- Joint pin, 25 mm nominal, in the linkage that tips a 600 kg pane.
- Stack along the pin, from its middle: a cylinder eye 32 wide; on each side a link 15 thick, starting at 16.5 mm; then a plate 15 thick, from 32 to 47 mm. Eye and links turn on bronze bushes; the pin must stand still in the plates.
- The second joint has a loose spacer where the eye is.
- Load: 55 kN at the eye in work, passed on to the links and the plates.
- Eye and links can drag the pin the same way, with up to 70 N m more than the plates' holes resist.
- A 6 mm keeper outside one plate may hold it. Each end needs an M10 thread for a cap.
- 300 a year, outdoors, seldom serviced.

Bending decides the steel. If the plates took all of it, half the load would act 8 mm from the middle and leave 39.5 mm out: 27,500 × 31.5 / 1,519 mm³ = 570 MPa. 42CrMo4 carries that, and its induction-hardened, ground and chromed surface suits the bushes.

The pin is ground to 24.92 mm. It is 100 mm long: 94 across the plates and 6 for the keeper.

Friction can't be trusted against 70 N m, so two flats, 18 mm across, are milled at one end. They run 6.5 mm, with a 0.5 mm root radius just under the keeper.

The M10 holes end about 33 mm in, counting the drill's point. The middle 34 mm stays solid, where the eye bends the pin most.

CAD program (build123d, mm):

```python
"""Link pin."""

import math
from functools import cache
from build123d import *

PITCH = {3: 0.5, 4: 0.7, 5: 0.8, 6: 1, 8: 1.25, 10: 1.5, 12: 1.75, 16: 2, 24: 3}  # ISO 261 coarse
PIN_PLAY = 0.08
LUG_T = 15
ROCKER_Y = 32
LINK_PIN = (25, 2 * (ROCKER_Y + LUG_T))
CAPS, CAP_THREAD = {40: (52, 8, 12), 35: (42, 7, 10), 30: (42, 7, 10), 25: (36, 7, 10)}, 26
KEEPER_THREAD = 16
LINK_KEEPER = (44, 40, 18, 8, 6)
FLATS_ROOT = 0.5


def corners(span):
    """The holes of a rectangular pattern; a span of 0 gives a row."""
    return sorted({(i * span[0] / 2, j * span[1] / 2) for i in (-1, 1) for j in (-1, 1)})


def rounded(points, plane=Plane.XY):
    """A face through corners (x, y) or (x, y, radius)."""
    turns = []
    for before, corner, after in zip(points[-1:] + points[:-1], points, points[1:] + points[:1]):
        here, radius = Vector(*corner[:2]), corner[2] if len(corner) > 2 else 0
        u, v = (Vector(*before[:2]) - here).normalized(), (Vector(*after[:2]) - here).normalized()
        half = math.acos(max(u.dot(v), -1)) / 2
        leg = radius / math.tan(half)
        turns.append((here + u * leg, here + (u + v).normalized() * (radius / math.sin(half) - radius), here + v * leg) if radius else (here,))
    with BuildSketch() as sketch:
        with BuildLine():
            for turn, following in zip(turns, turns[1:] + turns[:1]):
                if len(turn) == 3:
                    ThreePointArc(*turn)
                if (following[0] - turn[-1]).length > 1e-6:
                    Line(turn[-1], following[0])
        make_face()
    face = sketch.face()
    return plane * (face if face.normal_at().Z > 0 else -face)


def half_section(points):
    """The half section (radius, z) of a turned piece, for revolving about z."""
    return rounded(points, Plane.XZ)


@cache
def tapped(size, depth):
    """A blind tapped hole below z = 0, with its core hole and the drill's point."""
    core, floor = round(size - PITCH[size], 1) / 2, -depth - 3 * PITCH[size]
    with BuildPart() as hole:
        revolve(half_section([(0, 0), (size / 2, 0), (size / 2, -depth), (core, -depth), (core, floor), (0, floor - 0.6 * core)]), Axis.Z)
    return hole.part


def pin(diameter, length, keeper=None):
    """A hardened pin, tapped at each end for a cap, or at its top for a keeper."""
    with BuildPart() as part:
        Cylinder((diameter - PIN_PLAY) / 2, length)
        chamfer(part.edges().filter_by(GeomType.CIRCLE), 1)
        with Locations(Rot(180, 0, 0) * Pos(0, 0, length / 2), *[Pos(0, 0, length / 2)] * (not keeper)):
            add(tapped(CAPS[diameter][2], CAP_THREAD), mode=Mode.SUBTRACT)
        if keeper:
            with Locations(*[(x, y, length / 2) for x, y in corners((0, keeper[2]))]):
                add(tapped(keeper[3], KEEPER_THREAD), mode=Mode.SUBTRACT)
    return part.part


@cache
def make_link_pin():
    """Longer than its lugs by the keeper, in which its two flats stand.

    z = 0 is the pin's own middle, which lies 3 from the stack's middle, toward the keeper.
    """
    (diameter, length), (_, _, flats, _, thickness) = LINK_PIN, LINK_KEEPER
    with BuildPart() as part:
        add(pin(diameter, length + thickness))
        with BuildSketch(Plane.YZ):
            with Locations(*[(y, (length + thickness) / 2) for y, _ in corners((flats + diameter, 0))]):
                RectangleRounded(diameter, 2 * (thickness + FLATS_ROOT), FLATS_ROOT)
        extrude(amount=diameter, both=True, mode=Mode.SUBTRACT)
    return part.part


result = make_link_pin()
```
